Where a piston rod leaves the bottom of an air cylinder, we need one part to guide it, seal it and stop the piston.

Datum: the underside of the cylinder floor, z up into the cylinder. The floor is 6 mm thick with an 18 mm hole, flared to 18.9 mm over the top 0.8 mm, and the part can only be fitted from above, through the 40 mm bore. The rod is steel, 11.96 mm in diameter, with a 67 mm stroke.

At the bottom of its stroke the piston's skirt comes down to z = 7 around a recess 25 mm wide. The rubber buffer inside that recess must land at z = 11.

Air at up to 0.6 MPa acts from above, and the piston rests on the part with up to 750 N. Temperature reaches 117 °C, with grease at assembly only. Quantity: 600 a year.

The part is a flanged bush, turned from CuSn12 bronze so that the steel rod can run directly in its 12 mm bore.

The shank is 18.04 mm, a press fit in the floor. A flange 24 mm wide and 5 mm thick rests on top, inside the piston's 25 mm recess, and its upper face at z = 11 is the stop. Air and piston both push the flange down onto the floor, at about 4.4 MPa, so the press fit only has to keep the bush from moving.

Two O-rings seal it. The outer groove lies in the shank, the inner one higher up in the flange. Side by side they would leave a wall of 0.2 mm between 15.7 and 15.3 mm diameters; staggered, the wall behind the outer groove is 1.85 mm. A 0.5 mm chamfer leads the shank into its hole.

The model, in build123d:

```python
"""Gland."""

from collections import namedtuple
from build123d import *

WAIST_H = 87
BORE_FLOOR = 93
GLAND_D, GLAND_H, GLAND_FLANGE_D, GLAND_SHANK, GLAND_CHAMFER = 18, 11, 24, BORE_FLOOR - WAIST_H, 0.5
ROD_D = 12
Turned = namedtuple("Turned", "outside inside grooves inner_grooves", defaults=((), (), ()))
GLAND = Turned([(GLAND_D + 0.04, GLAND_SHANK), (GLAND_FLANGE_D, GLAND_H)], [(ROD_D, GLAND_H)], [(15.7, 2, 2)], [(15.3, 7, 2.65)])


def span(us, vs, mode=Mode.ADD):
    """Adds the rectangle between two pairs of coordinates to the sketch being built."""
    with Locations((sum(us) / 2, sum(vs) / 2)):
        Rectangle(abs(us[1] - us[0]), abs(vs[1] - vs[0]), mode=mode)


def turned(shape, end_chamfer=0):
    with BuildPart() as part:
        with BuildSketch(Plane.XZ) as section:
            for steps, mode in ((shape.outside, Mode.ADD), (shape.inside, Mode.SUBTRACT)):
                for (d, top), (_, bottom) in zip(steps, [(0, 0), *steps]):
                    span((0, d / 2), (bottom, top), mode)
            for root, z, width in shape.grooves:
                span((root / 2, root), (z, z + width), Mode.SUBTRACT)
            for root, z, width in shape.inner_grooves:
                span((0, root / 2), (z, z + width), Mode.SUBTRACT)
            if end_chamfer:
                chamfer(section.vertices().group_by(Axis.X)[-1], end_chamfer)
        revolve(axis=Axis.Z)
    return part.part


with BuildPart() as part:
    add(turned(GLAND))
    chamfer(part.edges().group_by(Axis.Z)[0].sort_by(SortBy.RADIUS)[-1], GLAND_CHAMFER)

result = part.part
```
